- Job: carry the ball on which a toy figure's leg stands.
- Datum: the lower end of the leg tube.
- Below it: an ABS ball, 16 mm, cemented on for good, its centre 11 mm from the datum. Its blind hole is 7.0 mm, straight to the centre, then narrows 6° a side to a floor 4.5 mm beyond.
- Above it: the tube, also ABS. Bore 7.0 mm, narrowing 0.5° a side from 0.5 mm deep. Flats 2.75 mm from the axis run from 7.0 to 10.6 mm deep on three sides. On the fourth is a latch window 3.2 mm wide, from 1.4 to 5.4 mm deep.
- The foot clicks in by hand, must not turn in the tube, and comes out at a pull of 10 to 30 N, many times over.
- ABS rubs on ABS at a friction of about 0.7.
- Indoor use; 300,000 a year.

The ball is cemented, so the peg has to be a plastic that solvent bonds to ABS, and ABS itself is the plain choice. The price is high friction at the latch. With a barb sloped at 42° to the pull, each newton on the tongue would take (0.90 + 0.7) / (1 − 0.63) = 4.3 N of pull. At 22° it takes 1.5 N, so I use 22°. The pull-out force still has to be tested.

The peg is 6.9 mm round from the ball into the tube, so it has no shoulder. It stops where its three flats begin, 7 mm inside, and the same flats keep it from turning. The tongue is rooted in the nose and thins toward the barb.

It is injection moulded, parted through its axis so that the halves form the tongue. A blind hole from the ball's end and a second slit in the plug core it against sinks. The slit starts 1 mm above the tube's end, and the hole comes up to 1 mm below it, which leaves 2 mm between them. A hole that stopped 4 mm below the tube's end would leave 5 mm of the neck solid, 6.9 mm thick, and likely to sink.

The model, in OpenSCAD:

```openscad
// Foot peg. A plug with a hollow stud, which turns a strut's port into a ball end.

$fn = 96;
eps = 0.01;

BALL_D = 16;
BALL_OFF = 11;  // from a tube's end to the centre of its ball
TUBE_DRAFT = 0.7;
STUD_PAST = 4.5;  // it is straight up to the ball's centre
NOSE_TAPER = 6;
STUD_LEAD = 0.4;
CORE_D = 2.5;  // the hole comes up through the neck, which would sink if it were solid
CORE_FLOOR = 1;
PLUG_D = 6.9;
PLUG_L = 14;
BORE_D = 7;
BORE_DRAFT = 0.5;  // bore and plug taper alike, from so far before the key
DRAWN_L = 6.5;
LEAD_IN = 0.3;
TONGUE_TIP = 4.9;  // from the plug's own origin, which lies FOOT_CUT below the tube's end: the plug is whole where it leaves the port
TIP_T = 0.9;  // the tongue tapers, and bends 0.35 at a strain of 1%
ROOT_T = 1.6;
SLIT_W = 1;
SLIT_RUN_OUT = 1.2;  // eases the notch in front of the tongue
SLIT_R = 1.2;
BACK_T = 1.8;  // a second slit cores the plugs of the legs
BACK_FROM = 1;
BACK_TO = 9.5;
BARB_H = 0.45;
BARB_W = 2.6;
BARB_LAND = 0.3;
BARB_LEAD = 25;
ABS_RETURN = 22;
ABS_ROOT = 12.2;  // the foot peg's tongue is rooted further in, since its flatter return moves the barb's crest that way
KEY_AT = 2.7;  // three flats on the nose carry the twist, and let it in only with the barb at a window
KEY_L = 3.5;
FOOT_CUT = 3.5;  // the foot's port is shorter by this at its mouth, so that the plug's root is the foot's neck
KEY_FROM = PLUG_L - KEY_L;


// The arc that rounds the convex corner b between a and c, counterclockwise.
function rounded(a, b, c, r, steps = 24) =
    let (
        u = (a - b) / norm(a - b),
        v = (c - b) / norm(c - b),
        half = acos(u * v) / 2,
        centre = b + (u + v) / norm(u + v) * r / sin(half),
        first = b + u * r / tan(half) - centre,
        from = atan2(first[1], first[0])
    )
    [for (i = [0:steps])
        let (angle = from + (180 - 2 * half) * i / steps)
        centre + r * [cos(angle), sin(angle)]];


// A solid of revolution about Z through the corners (r, z).
module turned(points) {
    rotate_extrude() polygon(points);
}


// What the key takes off a round plug from a depth on: a flat on each of its three sides that has no latch, with a lead-in at the end.
module flats(at, start) {
    for (side = [90, 180, 270])
        rotate([0, 0, side])
            rotate([90, 0, 0])
                linear_extrude(BORE_D, center = true)
                    polygon([
                        [at, start],
                        [at + BORE_D, start],
                        [at + BORE_D, PLUG_L + eps],
                        [at - LEAD_IN - eps, PLUG_L + eps],
                        [at, PLUG_L - LEAD_IN]
                    ]);
}


// The round body of a plug whose key begins at a depth: straight at the mouth, and drafted further in.
module barrel(d, key, end) {
    r = d / 2;
    start = key - DRAWN_L;
    tip = r - (end - start) * tan(BORE_DRAFT);
    turned([
        [0, 0], [r, 0], [r, start],
        [tip + LEAD_IN * sin(BORE_DRAFT), end - LEAD_IN * cos(BORE_DRAFT)],
        [tip - LEAD_IN, end], [0, end]
    ]);
}


// The slit that frees the tongue, and the one that cores the plug's back.
module slits(cored_from, rooted) {
    r = PLUG_D / 2;
    root = r - (rooted - KEY_FROM + DRAWN_L) * tan(BORE_DRAFT) - ROOT_T;
    notch = [r - TIP_T - SLIT_W, TONGUE_TIP - LEAD_IN];
    tip = [r - TIP_T, TONGUE_TIP];
    front = [root, rooted];
    back = [root - SLIT_W, rooted];
    mouth = [PLUG_D, notch[1] - 2 * SLIT_RUN_OUT];

    polygon(concat(
        [[PLUG_D, TONGUE_TIP], tip],
        rounded(tip, front, back, 0.4 * SLIT_W),
        rounded(front, back, notch, 0.4 * SLIT_W),
        rounded(back, notch, mouth, SLIT_R),
        [mouth]
    ));
    hull()
        for (z = [cored_from + SLIT_W / 2, BACK_TO - SLIT_W / 2])
            translate([BACK_T + SLIT_W / 2 - r, z]) circle(d = SLIT_W);
}


// The barb on the tongue, curved like the bore.
module barb(back_angle) {
    r = PLUG_D / 2;
    deep = 2 * BARB_H;
    rise = TONGUE_TIP + BARB_H / tan(back_angle);
    land = rise + BARB_LAND;
    low = rise - deep / tan(back_angle);
    high = land + deep / tan(BARB_LEAD);
    intersection() {
        translate([BARB_H, 0, 0])
            turned([[0, low], [r - deep, low], [r, rise], [r, land], [r - deep, high], [0, high]]);
        translate([0, -BARB_W / 2, 0]) cube([PLUG_D, BARB_W, PLUG_L]);
    }
}


// The set's plug: a solid root, a keyed nose, and a tongue that is rooted in the nose and carries a barb.
module plug(back_angle, cored_from, rooted) {
    difference() {
        union() {
            barb(back_angle);
            barrel(PLUG_D, KEY_FROM, PLUG_L);
        }
        flats(KEY_AT, KEY_FROM);
        rotate([90, 0, 0])
            linear_extrude(2 * PLUG_D, center = true)
                slits(cored_from, rooted);
    }
}


// The neck that runs on into a ball, along -z from a tube's end.
module stud() {
    r = PLUG_D / 2;
    end = -BALL_OFF - STUD_PAST;
    nose = r - STUD_PAST * tan(NOSE_TAPER);
    turned([
        [0, 0], [r, 0], [r, -BALL_OFF],
        [nose + STUD_LEAD * sin(NOSE_TAPER), end + STUD_LEAD * cos(NOSE_TAPER)],
        [nose - STUD_LEAD, end], [0, end]
    ]);
}


// A blind, drafted hole that comes up the peg's axis to CORE_FLOOR below the tube's end.
module coring(length) {
    r = CORE_D / 2;
    translate([0, 0, -CORE_FLOOR - length])
        cylinder(h = length, r1 = r + length * tan(TUBE_DRAFT), r2 = r);
}


difference() {
    union() {
        stud();
        translate([0, 0, -FOOT_CUT]) plug(ABS_RETURN, FOOT_CUT + BACK_FROM, ABS_ROOT);
    }
    coring(BALL_D);
}
```
